For recovery, a tractor is coupled by its nose. A loose pin is dropped by hand through two plates and the drawbar's eye between them. We need 150 a year.

- The plates are 20 mm thick with 31 mm holes. Their upper faces are 95 mm apart, which leaves 75 mm between them.
- The drawbar's eye has a 40 mm hole.
- The pin hangs from the upper plate and must not fall through.
- An 8 mm detent pin, pushed in crosswise below the lower plate, keeps it from jumping out.
- A foam bumper begins 25 mm below the lower plate.
- Load: 21 kN across, at the middle of the gap.
- It lives outdoors, gets dropped on concrete, and is pulled out with gloves on.

The pin is a beam on two plates. With 21 kN in the middle of a 95 mm span it bends with 499 N·m. At 30 mm diameter, the most that drops freely through 31 mm holes, that means 188 MPa. Mild steel would have little left for a jerk, so I turn it from quenched and tempered 42CrMo4, which also stands wear and dropping.

A head 44 mm across and 15 high rests on the upper plate and gives a glove something to grip. Below it the shank is 135 mm long and ends 20 mm under the lower plate, 5 mm above the bumper. The 8.2 mm cross hole sits 12 mm from the tip, so its edge is 4 mm clear of the plate. A 5 mm chamfer helps the tip find the second hole. Blackening and oil slow the rust without a paint that would scrape off.

CAD program (build123d, mm):

```python
"""Front pin."""

import math
from functools import cache
from build123d import *

UP = (0, 0, 1)
AHEAD = (1, 0, 0)
LEFT = (0, 1, 0)
KEEPER_D = 8
KEEPER_UP = 12
FRONT_PIN = [(0, 0), (15, 0, 5), (15, 135), (22, 135, 0.5), (22, 150, 3), (0, 150)]


def at(x, y, z, up=UP, along=None):
    """A place whose z points up and whose x points along."""
    return Plane((x, y, z), x_dir=along or (LEFT if abs(up[0]) > 0.5 else AHEAD), z_dir=up).location


def chamfered(section):
    """A turned section with its chamfers as corners of their own."""
    points = []
    for k, corner in enumerate(section):
        if len(corner) == 2:
            points.append(corner)
            continue
        for other in (section[k - 1], section[(k + 1) % len(section)]):
            share = corner[2] / math.dist(corner[:2], other[:2])
            points.append((corner[0] + (other[0] - corner[0]) * share, corner[1] + (other[1] - corner[1]) * share))
    return points


def turned(section):
    with BuildPart() as part:
        with BuildSketch(Plane.XZ):
            Polygon(*chamfered(section), align=None)
        revolve(axis=Axis.Z)
    return part.part


@cache
def make_front_pin():
    with BuildPart() as part:
        add(turned(FRONT_PIN))
        with Locations(at(0, 0, KEEPER_UP, LEFT)):
            Cylinder((KEEPER_D + 0.2) / 2, 2 * FRONT_PIN[3][0], mode=Mode.SUBTRACT)
    return part.part


result = make_front_pin()
```
